A palletizing robot stands on a steel floor plate 30 mm thick, which rests on six feet. Design the foot.

- The plate's underside lies 20 mm above the floor.
- At four of the six places an M20 floor anchor comes down through a 22 mm hole in the plate, over the middle of the foot. All six feet are to be the same.
- Worst load on one foot: 40 kN downward. That is the station's weight plus the tilting force of the shoulder drive at its peak, all on one foot.
- Pressure on the concrete: 1 MPa at most.
- The foot stays with the plate for life, indoors.
- 1,800 are needed a year.

The height is given, so the foot can be one flat piece of 20 mm plate. Laser cutting makes the outline and the hole in one go, and no face needs machining. S235 is cheap and welds well to the floor plate, with which the foot is then painted.

The floor sets the area. A foot of 260 x 220 mm less its hole has 56,700 mm², so 40 kN presses with 0.7 MPa. At 180 x 180 mm it would be over 1.2 MPa, which is too much.

The 22 mm hole in the middle matches the one in the plate and clears the M20 anchor. The two feet without an anchor have it too, which keeps one part for all six places. The corners are rounded to 10 mm.

The model, in CadQuery:

```python
"""Skid pad."""

import cadquery as cq

SKID_TOP = 50
CLEAR = {3: 3.4, 4: 4.5, 5: 5.5, 6: 6.6, 8: 9, 10: 11, 12: 13.5, 16: 17.5, 20: 22}

SKID_THICK = 30

result = (
    cq.Workplane("XY")
    .box(260, 220, SKID_TOP - SKID_THICK, centered=(True, True, False))
    .edges("|Z")
    .fillet(10)
    .faces(">Z")
    .workplane(origin=(0, 0, 0))
    .hole(CLEAR[20])
)
```
